A robot that gets knocked about and carried on its side has a 1.3 kg battery on a flat tray. This part must hold it down and keep it from sliding any way.

From the battery's middle, x along its length:
- battery 145 × 132 mm and 40 mm high, on a 3 mm foam pad that should be squeezed by 1 mm;
- the tray has M4 nuts at x ±84.5, y ±20;
- the leads leave the top at x 62, y 50 to 58 on one side;
- on that side a circuit board's edge stands 14 mm from the battery.

Assume shocks of 5 g. The battery must come out with a hex key. One per robot, 300 a year.

One folded sheet can hold the battery in every direction. The blank is a cross, laser-cut from 1.5 mm 5052 and bent, with no tool to pay for.

Its long arms go over the top and down both ends, to feet with two M4 holes each. The top's underside stands 42 mm above the tray: 40 for the battery and 2 for the foam once squeezed, so tightening the screws sets the grip by itself. The short arms fold down 22 mm over the sides as skirts and stop sideways sliding. All four walls leave 1 mm of play for a pack in soft sleeve.

Both arms are 60 mm wide. That leaves the corners of the battery's top open, where the leads come out. A skirt takes only 2.5 mm of the 14 mm beside the board. At 5 g the battery pulls with 1.3 × 9.81 × 5 = 64 N, little for four M4 screws.

The model, in FreeCAD:

```python
"""Battery strap. A hat section over the battery, along x, with a skirt down each of the other two sides."""

import FreeCAD as App
import Part
from FreeCAD import Vector

CLEARANCE = {2: 2.4, 2.5: 2.9, 3: 3.4, 4: 4.5, 5: 5.5, 6: 6.6}
BATTERY = (132, 145, 40)
PAD_T = 3
PAD_SQUEEZE = 1
STRAP_W, STRAP_T, STRAP_R, STRAP_FOOT, STRAP_SKIRT, STRAP_PLAY, STRAP_SCREW_PITCH = 60, 1.5, 1.5, 18, 22, 1, 40
STRAP_H = BATTERY[2] + PAD_T - PAD_SQUEEZE
SKIRT_SPAN, STRAP_SPAN = (side + 2 * STRAP_PLAY for side in BATTERY[:2])
STRAP_HOLE = STRAP_SPAN / 2 + STRAP_FOOT - 7

inner, outer, end = STRAP_SPAN / 2, STRAP_SPAN / 2 + STRAP_T, STRAP_SPAN / 2 + STRAP_FOOT
half = [(inner, STRAP_H), (inner, 0), (end, 0), (end, STRAP_T), (outer, STRAP_T), (outer, STRAP_H + STRAP_T)]
section = half + [(-x, z) for x, z in reversed(half)]
points = [Vector(x, -STRAP_W / 2, z) for x, z in section + section[:1]]
strap = Part.Face(Part.makePolygon(points)).extrude(Vector(0, STRAP_W, 0))
for (x, z), radius in (((inner, STRAP_H), STRAP_R), ((outer, STRAP_T), STRAP_R), ((inner, 0), STRAP_R + STRAP_T), ((outer, STRAP_H + STRAP_T), STRAP_R + STRAP_T)):
    corners = (Vector(x, 0, z), Vector(-x, 0, z))
    edges = [e for e in strap.Edges if any(e.CenterOfMass.distanceToPoint(c) < 0.001 for c in corners)]
    strap = strap.makeFillet(radius, edges)

side, hem = SKIRT_SPAN / 2, STRAP_H - STRAP_SKIRT
half = [(side, STRAP_H), (side, hem), (side + STRAP_T, hem), (side + STRAP_T, STRAP_H + STRAP_T)]
section = half + [(-y, z) for y, z in reversed(half)]
points = [Vector(-STRAP_W / 2, y, z) for y, z in section + section[:1]]
skirts = Part.Face(Part.makePolygon(points)).extrude(Vector(STRAP_W, 0, 0))
for (y, z), radius in (((side, STRAP_H), STRAP_R), ((side + STRAP_T, STRAP_H + STRAP_T), STRAP_R + STRAP_T)):
    corners = (Vector(0, y, z), Vector(0, -y, z))
    edges = [e for e in skirts.Edges if any(e.CenterOfMass.distanceToPoint(c) < 0.001 for c in corners)]
    skirts = skirts.makeFillet(radius, edges)
strap = strap.fuse(skirts).removeSplitter()

for x in (-STRAP_HOLE, STRAP_HOLE):
    for y in (-STRAP_SCREW_PITCH / 2, STRAP_SCREW_PITCH / 2):
        strap = strap.cut(Part.makeCylinder(CLEARANCE[4] / 2, STRAP_T + 2, Vector(x, y, -1)))

result = strap
Part.show(result)
```
